In a satellite's two-mirror telescope, light from outside could reach the detectors past the mirrors. This part shuts out that direct view. Distances run forward from the detector ends, along the axis.

- It stands on a hub shoulder at 81 mm, round a spigot 57.9 mm in diameter and 10 mm long.
- The main mirror's bore round the hub is 64 mm.
- The useful light closes on the detectors in a cone of 7.9 degrees half-angle and must pass freely.
- Another mask, farther forward, already hides everything within 9.4 degrees of the axis.
- Outside, it must stay within a radius of 45 mm up to 200 mm, or it cuts incoming light.
- It must not reflect stray light, or shift in launch vibration.
- One a year.

The detectors may look out only where the forward mask covers, so the opening must lie between 7.9 and 9.4 degrees. I put a lip of 26 mm radius at 172 mm: atan(26 / 172) = 8.6 degrees. The useful cone is 23.9 mm in radius there, so it passes with 2 mm to spare. The same lip nearer than 157 mm would let the detectors see round the mask.

The rest is a tube, 62 mm outside and 58 inside, 91 mm long. Its outside lies 1 mm within the mirror's 64 mm bore all round, so it touches no glass, and it leaves a 0.05 mm bond line on the hub's spigot. The lip, 2 mm thick, is part of the tube.

It is turned from 6061-T6 in one piece, which keeps the lip true to the bore, and painted black. The first 10 mm of the bore, which the spigot fills, is masked and stays bare: a coat some 0.03 mm thick would take more than half of the bond line, and the glue would hold only to paint.

The model, in FreeCAD:

```python
"""Primary baffle. z runs forward from its foot on the hub's shoulder, 81 mm from the detector ends."""

import FreeCAD as App
import Part
from FreeCAD import Vector

BAFFLE_BORE_R = 29
PRIMARY_BAFFLE = [(BAFFLE_BORE_R, 0), (31, 0), (31, 91), (26, 91), (26, 89), (BAFFLE_BORE_R, 89)]


def neighbours(points):
    return zip([points[-1], *points], points, [*points[1:], points[0]])


def half_section(points, edge):
    """The (radius, z) outline of a turned piece, with its square outside corners chamfered."""
    points = [Vector(r, 0, z) for r, z in points]
    broken = []
    for a, b, c in neighbours(points):
        before, after = (b - a).normalize(), (c - b).normalize()
        if before.cross(after).y < 0:
            broken += [b - before * edge, b + after * edge]
        else:
            broken.append(b)
    return Part.Face(Part.makePolygon([*broken, broken[0]]))


def turned(section, edge):
    return half_section(section, edge).revolve(Vector(0, 0, 0), Vector(0, 0, 1), 360)


baffle = turned(PRIMARY_BAFFLE, 0.3)

result = baffle
Part.show(result)
```
